A robot's forearm is two parallel carbon tubes, 22 mm outside with 1.5 mm walls, their axes 100 mm apart. Both ends sit in self-aligning eyes, so on their own the tubes fold sideways. Design the brace that stops this; each forearm gets two of them, 400 a year in all. Take the plane of the tube axes as the datum. A sideways push of 100 N at the end of the 820 mm forearm makes each brace pass about 41 Nm between the tubes, which is 410 N along each tube. The tubes may not be drilled, and the brace goes on after they are fitted. Separate caps close round the tubes from the other side: each is 24 mm along the tube and 45 mm across it, with two M4 screws 30 mm apart, and stops 0.3 mm short of the datum plane. Keep it light, since it moves at 3 g.

The tubes can only be gripped, and each must be kept from turning against the brace. I hold each tube in two half-round saddles 104 mm apart, four in all. They end 0.3 mm short of the datum plane, so the caps grip the tube before the faces meet. The M4 threads go right through the saddles.

Between the saddles lies a 5 mm web in the form of an X, with diagonals about 16 mm wide that carry the racking load as pull and push. A strip at each end joins the saddles across, and two triangular windows take out what carries little. The whole brace is 128 by 145 mm and less than 17 mm high.

It is milled from 6061, which is strong enough here: 41 Nm over 104 mm loads a diagonal with a few hundred newtons. The outer edges of the back have 3 mm chamfers. Tumbling takes off the other sharp edges, and anodising follows.

The model, in CadQuery:

```python
"""Forearm brace."""

import cadquery as cq

SIDES = (-1, 1)
large_socket = dict(thread=16, stud=47, d=28, length=53, tube=22, depth=37, cross_at=9.5, start=89, wall=1.5)
tube_w = 50  # each tube's axis from the middle between the two
clamp_pitch, clamp_width, clamp_height, clamp_gap = 104, 24, 17, 0.6
clamp_corner, clamp_chamfer, brace_web = 4.5, 3, 5
clamp_length = 45
clamp_screw_pitch = 30
brace_waist, brace_corner = 11, 5
clamp_places = [(s * clamp_pitch / 2, t * tube_w) for s in SIDES for t in SIDES]

clamp_screws = [(x, y + s * clamp_screw_pitch / 2) for x, y in clamp_places for s in SIDES]
brace_inner = (clamp_pitch - clamp_width) / 2
brace_slope = 2 * tube_w / clamp_pitch


def brace_outline():
    outer, end = brace_inner + clamp_width, tube_w + clamp_length / 2
    quarter = [
        (outer, end - clamp_corner),
        (outer - clamp_corner, end),
        (brace_inner + clamp_corner, end),
        (brace_inner, end - clamp_corner),
        (brace_inner, brace_waist + brace_slope * brace_inner),
    ]
    half = [*quarter, (0, brace_waist), *[(-x, y) for x, y in quarter[::-1]]]
    return half + [(-x, -y) for x, y in half]


def brace_windows():
    base = brace_slope * brace_inner - brace_waist
    windows = cq.Workplane("XY", origin=(0, 0, -clamp_height))
    for s in SIDES:
        corners = [(s * brace_waist / brace_slope, 0), (s * brace_inner, -s * base), (s * brace_inner, s * base)]
        windows = windows.polyline(corners).close()
    return windows.extrude(brace_web).edges("|Z").fillet(brace_corner)


web = (
    cq.Workplane("XY", origin=(0, 0, -clamp_height))
    .polyline(brace_outline())
    .close()
    .extrude(brace_web)
    .edges("|Z")
    .filter(lambda e: abs(e.Center().y) < tube_w)
    .fillet(brace_corner)
    .faces("<Z")
    .edges()
    .chamfer(clamp_chamfer)
    .cut(brace_windows())
)

caps = (
    cq.Workplane("XY", origin=(0, 0, brace_web - clamp_height))
    .pushPoints(clamp_places)
    .rect(clamp_width, clamp_length)
    .extrude(clamp_height - brace_web - clamp_gap / 2)
    .edges("|Z")
    .chamfer(clamp_corner)
)

tubes = (
    cq.Workplane("YZ")
    .pushPoints([(s * tube_w, 0) for s in SIDES])
    .circle(large_socket["tube"] / 2)
    .extrude(clamp_pitch, both=True)
)

screws = cq.Workplane("XY").pushPoints(clamp_screws).circle(4 / 2).extrude(-clamp_height)

result = web.union(caps).cut(tubes).cut(screws)
```
